In a small gearbox, one gear has its axis almost above the motor's, so its lower bush needs a support that spans the motor pinion. Origin on the motor axis at the floor of the support's pocket in the deck, Z up, mm.
- Deck pocket for the support: 5.8 x 13.3, corners R2, centred at x 0.5, floor z 0, 0.9 deep.
- Pinion below: 3.26 across, top z 1.15.
- Wheel driven by it: 12.54 across at x 7.35, z 0.15 to 1.15.
- Bush: 3.52 outside, to be pressed in with 0.02 interference, 1.4 long, at x 0.75, top z 3.6. It takes about 20 N sideways at stall.
- Gear above: underside z 2.2, with a hollow 5.3 across that reaches up to z 3.65.
- Two M1.6 x 5 motor screws at y ±4.25, heads 2.8 x 0.8. The motor's threads start at z −1.9 and are 3 deep.
- Greased and vibrating. Yearly need: 5,000.

The load is only 20 N, so the room decides the shape. Between the wheel's top at z 1.15 and the gear above at z 2.2, I fit a plate 0.7 mm thick, from z 1.35 to 2.05.

It is milled from 6061-T6. Outline and bush seat are cut in one set-up, since the outline in its pocket sets the gear's centre; the fit is 0.02 mm a side. The second set-up cuts a 4.2 mm tunnel for the pinion and a round clearance for the wheel.

The bush stands in a 5 mm boss that rises into the gear's hollow with 0.15 mm a side, so its length costs no height.

The motor screws also hold the bridge. Their heads sink into 3.3 mm counterbores with seats at z 0.7, below the gear, and 2.4 mm of screw reaches the motor's thread. A web of 0.34 mm is left between counterbore and wheel clearance, so the counterbores can't grow.

The part in CadQuery (millimetres):

```python
"""Bridge. The origin is the middle of the case's base; the brief's origin lies at x -8.2, z 20.3."""

import cadquery as cq

LENGTH = 35.5


class Gear:
    def __init__(self, module, teeth):
        self.module = module
        self.teeth = teeth

    @property
    def pitch_r(self):
        return self.module * self.teeth / 2


MOTOR_PINION, FIRST_WHEEL = Gear(0.3, 8), Gear(0.3, 41)  # 0.3 is the finest hob
FIRST_PINION, SECOND_WHEEL = Gear(0.3, 11), Gear(0.3, 33)
MOTOR_X = -8.2
CENTRE_X = MOTOR_X + MOTOR_PINION.pitch_r + FIRST_WHEEL.pitch_r
OUTER_X = CENTRE_X - FIRST_PINION.pitch_r - SECOND_WHEEL.pitch_r
FIT = 0.02
LEAD_IN = 0.2
BUSH_D = 3.5  # the seat; the bush is 0.02 larger
OUTER_BUSH_LENGTH = 1.4
BUSH_PROUD = 0.1
DECK_TOP = 20.3
FIRST_ROOM_D = 13  # round clearance for the first wheel
BRIDGE_X, BRIDGE_WIDTH, BRIDGE_LENGTH, BRIDGE_R = -7.7, 5.8, 13.3, 2
BRIDGE_SEAT, BRIDGE_UNDER, BRIDGE_TOP, BRIDGE_BOSS_TOP = 21, 21.65, 22.35, 23.8
BRIDGE_BOSS_D, BRIDGE_TUNNEL = 5, 4.2
MOTOR_SCREW_Y = 4.25
SMALL_SCREW_HOLE = 1.8
SMALL_HEAD_HOLE = 3.3
OUTER_SEAT = OUTER_BUSH_LENGTH - BUSH_PROUD
MOTOR_SCREWS = [(MOTOR_X, y) for y in (-MOTOR_SCREW_Y, MOTOR_SCREW_Y)]


def level(z, x=0):
    return cq.Workplane("XY", origin=(x, 0, z))


def make_bridge():
    """Spans the motor pinion and carries the second gear's lower bush."""
    wheel = level(DECK_TOP, CENTRE_X).circle(FIRST_ROOM_D / 2).extrude(BRIDGE_UNDER - DECK_TOP)
    tunnel = level(DECK_TOP).rect(LENGTH, BRIDGE_TUNNEL).extrude(BRIDGE_UNDER - DECK_TOP)
    boss = level(BRIDGE_TOP, OUTER_X).circle(BRIDGE_BOSS_D / 2).extrude(BRIDGE_BOSS_TOP - BRIDGE_TOP)
    seat = level(BRIDGE_BOSS_TOP, OUTER_X).circle(BUSH_D / 2).extrude(-OUTER_SEAT)
    return (
        level(DECK_TOP, BRIDGE_X)
        .rect(BRIDGE_WIDTH - 2 * FIT, BRIDGE_LENGTH - 2 * FIT)
        .extrude(BRIDGE_TOP - DECK_TOP)
        .edges("|Z")
        .fillet(BRIDGE_R - FIT)
        .cut(wheel)
        .cut(tunnel)
        .faces(">Z")
        .workplane(origin=(0, 0, BRIDGE_TOP))
        .pushPoints(MOTOR_SCREWS)
        .cboreHole(SMALL_SCREW_HOLE, SMALL_HEAD_HOLE, BRIDGE_TOP - BRIDGE_SEAT)
        .union(boss)
        .cut(seat)
        .faces(">Z")
        .edges(cq.selectors.RadiusNthSelector(0))
        .chamfer(LEAD_IN)
    )


result = make_bridge()
```
